A servo motor turns the waist of a robot arm through this pinion, which meshes with a hardened wheel of module 2, 80 teeth and 20 mm face, its axis 110 mm from the motor's. Measured down from the motor's flange, the Ø22 shaft with its 6 mm key ends at 55 mm and the wheel's teeth lie between 35 and 55 mm; the pinion goes in with the motor through a Ø74 well. It carries up to 18 N m at 3,000 rpm in both directions, in grease, and may have no more than about 0.1 mm of backlash with the wheel, whose teeth are cut 0.04 mm thin. The yearly need is 300.

The centre distance fixes the tooth count: 2 × 110 / 2 − 80 = 30 teeth. The tips are then Ø64 and pass the Ø74 well. Peak torque puts 18 / 0.030 = 600 N on the teeth, about 40 MPa at their roots, so wear decides and not strength. I use 16MnCr5, turned, hobbed and case hardened, with the bore ground afterwards.

The teeth are cut 0.04 mm thin, which gives the pair 0.08 mm of backlash. They are 21 mm wide, so the wheel's face stays covered if the pinion sits up to 1 mm low.

Above the teeth a Ø40 hub brings the length to 34 mm. It holds an M5 set screw that presses on the key, with 6.2 mm of metal over the keyway for its thread. The key carries the torque and the screw only keeps the pinion from creeping along the shaft.

The model, in FreeCAD:

```python
"""Waist pinion. Its lower end lies on z = 0, level with the end of the motor's shaft; z points up, and the motor's flange is at z = 55."""

import math
import FreeCAD as App
import Part
from FreeCAD import Vector

KEY = {10: (3, 1.8, 1.4), 12: (4, 2.5, 1.8), 14: (5, 3, 2.3), 19: (6, 3.5, 2.8), 22: (6, 3.5, 2.8)}  # DIN 6885, by shaft: width, depth in the shaft, depth in the hub
LEAD = 0.6  # lead-in chamfer


def corners(profile):
    """A turned outline; a third number chamfers that corner."""
    out = []
    for k, (r, z, *size) in enumerate(profile):
        ends = (profile[k - 1], profile[(k + 1) % len(profile)]) if size else ()
        out += [(r + (a - r) * size[0] / math.dist((a, b), (r, z)), z + (b - z) * size[0] / math.dist((a, b), (r, z))) for a, b, *_ in ends] or [(r, z)]
    return out


def keyway(bore, low, high):
    """A hub's keyway, toward +x."""
    wide, _, deep = KEY[bore]
    return Part.makeBox(bore / 2 + deep, wide, high - low, Vector(0, -wide / 2, low))


def revolved(profile):
    """A body of revolution about the z axis, from (radius, height) corners."""
    points = [Vector(r, 0, z) for r, z in profile]
    face = Part.Face(Part.makePolygon(points + points[:1]))
    return face.revolve(Vector(0, 0, 0), Vector(0, 0, 1), 360)


def polar(radius, angle):
    return radius * math.cos(math.radians(angle)), radius * math.sin(math.radians(angle))


MOTOR_SHAFT = 22
MODULE = 2
PINION_TEETH = 30
GEAR_FACE = 20
BACKLASH = 0.04
PINION_L, PINION_HUB = 34, 40
PINION_PROFILE = corners([(11, 0, LEAD), (MODULE * (PINION_TEETH + 2) / 2, 0, LEAD), (MODULE * (PINION_TEETH + 2) / 2, GEAR_FACE + 1, LEAD), (PINION_HUB / 2, GEAR_FACE + 1), (PINION_HUB / 2, PINION_L, LEAD), (11, PINION_L, LEAD)])
SET_SCREW, SET_DEEP = 5, 7  # set screw on the key: thread, depth


def tooth_gaps(teeth, low, high):
    """What a hob takes out: involute gaps of 20 degrees; a tooth stands on +x."""
    pitch_r, pressure = MODULE * teeth / 2, math.radians(20)
    base, root, tip = pitch_r * math.cos(pressure), pitch_r - 1.25 * MODULE, pitch_r + 1.2 * MODULE

    def half_gap(r):
        a = math.acos(min(base / r, 1))
        return math.degrees((math.pi * MODULE / 2 + BACKLASH) / (2 * pitch_r) + math.tan(a) - a - math.tan(pressure) + pressure)

    radii = [root + 0.6 + (tip - root - 0.6) * k / 5 for k in range(6)]
    left, right = ([Vector(*polar(r, hand * half_gap(r)), low) for r in radii] for hand in (1, -1))
    flanks = []
    for points in (left, right):
        curve = Part.BSplineCurve()
        curve.interpolate(points)
        flanks.append(curve.toShape())
    outer = Part.makeLine(left[-1], right[-1])
    bottom = Part.makePolygon([right[0], Vector(root, right[0].y + 0.4, low), Vector(root, left[0].y - 0.4, low), left[0]])
    outline = Part.Wire([flanks[0], outer, flanks[1]] + bottom.Edges)
    gap = Part.Face(outline).extrude(Vector(0, 0, high - low))
    return [gap.rotated(Vector(0, 0, 0), Vector(0, 0, 1), (180 + 360 * k) / teeth) for k in range(teeth)]


# The seam of the blank lies in a tooth gap, so that every tooth tip stays whole
pinion = revolved(PINION_PROFILE).rotated(Vector(0, 0, 0), Vector(0, 0, 1), 180 / PINION_TEETH)
pinion = pinion.cut(tooth_gaps(PINION_TEETH, 0, GEAR_FACE + 1))
pinion = pinion.cut(keyway(MOTOR_SHAFT, 0, PINION_L))
pinion = pinion.cut(Part.makeCylinder(SET_SCREW / 2, SET_DEEP + 1.5, Vector(PINION_HUB / 2 + 1, 0, PINION_L - 6.5), Vector(-1, 0, 0)))

result = pinion
Part.show(result)
```
